The wheels of a toy rover are driven through a gear fixed on their axle, a 2.0 mm steel shaft that may be knurled locally but must stay plain in its bearings. Zero is the gear's left face, and distances run to the right. The driving pinion covers −0.8 to 4.2 mm, with its axis 6.52 mm away: 10 teeth, module 0.4, 20 degrees, profile shift +0.4. The bearings' inner ends are at −2.2 and 7.0 mm. Between −1.2 and 6.0 mm, the housing leaves a round room of 10.2 mm; from there to the bearings, the room round the axle is at least 9 mm across.

Holding the wheels stalls the motor, which puts about 2.2 mN m through the gear. It must not slip then. It runs dry at 830 rpm. The factory fits it, 200,000 times a year.

The round room of 10.2 mm caps the gear's size. With 22 teeth of module 0.4, its tips reach 9.6 mm, which leaves 0.3 mm all round. A shift of −0.1 fits it to the 6.52 mm centres.

At stall the teeth carry 2.2 / 4.4 = 0.5 N, so a 1.2 mm face is ample. Acetal, injection moulded, runs dry against the pinion.

The grip on the axle matters more. The first 2 mm of the bore is 1.98 mm, and is pressed over a short knurl on the shaft. A long press fit would be hard to push on, so the rest of the bore is eased to 2.05 mm and widens towards its mouth.

The hub is 4.6 mm across and runs to 6.6 mm. The eased bore guides the gear along the axle while it is pressed on. The hub ends 0.4 mm short of the bearing.

CAD program (CadQuery, mm):

```python
"""Axle gear. Comes on its axle, pressed over the knurl in a jig; the rest of the bore is eased."""

import math
import cadquery as cq

DRAFT, FINE_DRAFT = 1.0, 0.6
KNURL_PRESS, KNURL_GRIP = 0.02, 2.0                 # interference of the axle's gear, and the knurled length that grips
SLIP = 0.05                 # play of pegs, tabs and shafts in the seats that only locate or key them
LEAD_IN = 0.3
MODULE = 0.4
PRESSURE_ANGLE = 20
AXLE_FORM = (MODULE, -0.1, 1.0, 1.3, 0.06)
AXLE_TEETH = 22
AXLE_GEAR_FACE = 1.2
AXLE_GEAR_HUB_D = 4.6
AXLE_GEAR_HUB = 6.6
AXLE_D = 2.0


def polar(radius, degrees):
    return radius * math.cos(math.radians(degrees)), radius * math.sin(math.radians(degrees))


def seat(d, mouth, floor, lead_in=LEAD_IN, draft=0.0):
    """The room of a round seat: d at its floor, with a lead-in at its mouth."""
    way = 1 if floor > mouth else -1
    r = d / 2 + abs(floor - mouth) * math.tan(math.radians(draft))
    return (
        cq.Workplane("XZ")
        .polyline([(0, mouth), (r + lead_in, mouth), (r, mouth + way * lead_in), (d / 2, floor), (0, floor)])
        .close()
        .revolve(360, (0, 0), (0, 1))
    )


def toothed(teeth, form):
    """An involute spur gear's outline, with a tooth on +x."""
    module, shift, addendum, dedendum, thinning = form
    pitch_r, angle = module * teeth / 2, math.radians(PRESSURE_ANGLE)
    base_r, tip_r, root_r = pitch_r * math.cos(angle), pitch_r + module * addendum, pitch_r - module * dedendum
    thickness = module * (math.pi / 2 + 2 * shift * math.tan(angle)) - thinning

    def half(radius):
        roll = math.acos(min(base_r / radius, 1))
        return math.degrees(thickness / 2 / pitch_r + math.tan(angle) - angle - math.tan(roll) + roll)

    step = 360 / teeth
    middle_r = (base_r + tip_r) / 2
    outline = cq.Workplane("XY")
    for k in range(teeth):
        def at(radius, side):
            return polar(radius, k * step + side * half(radius))

        start = at(root_r, -1)
        outline = outline.lineTo(*start) if k else outline.moveTo(*start)
        outline = (
            outline.lineTo(*at(base_r, -1))
            .threePointArc(at(middle_r, -1), at(tip_r, -1))
            .lineTo(*at(tip_r, 1))
            .threePointArc(at(middle_r, 1), at(base_r, 1))
            .lineTo(*at(root_r, 1))
        )
    return outline.close()


hub = (
    cq.Workplane("XY", origin=(0, 0, AXLE_GEAR_FACE))
    .circle(AXLE_GEAR_HUB_D / 2)
    .extrude(AXLE_GEAR_HUB - AXLE_GEAR_FACE, taper=DRAFT)
)
grip = cq.Workplane("XY").circle((AXLE_D - KNURL_PRESS) / 2).extrude(KNURL_GRIP)

result = (
    toothed(AXLE_TEETH, AXLE_FORM)
    .extrude(AXLE_GEAR_FACE)
    .union(hub)
    .cut(seat(AXLE_D + SLIP, AXLE_GEAR_HUB, KNURL_GRIP, draft=FINE_DRAFT))
    .cut(grip)
)
```
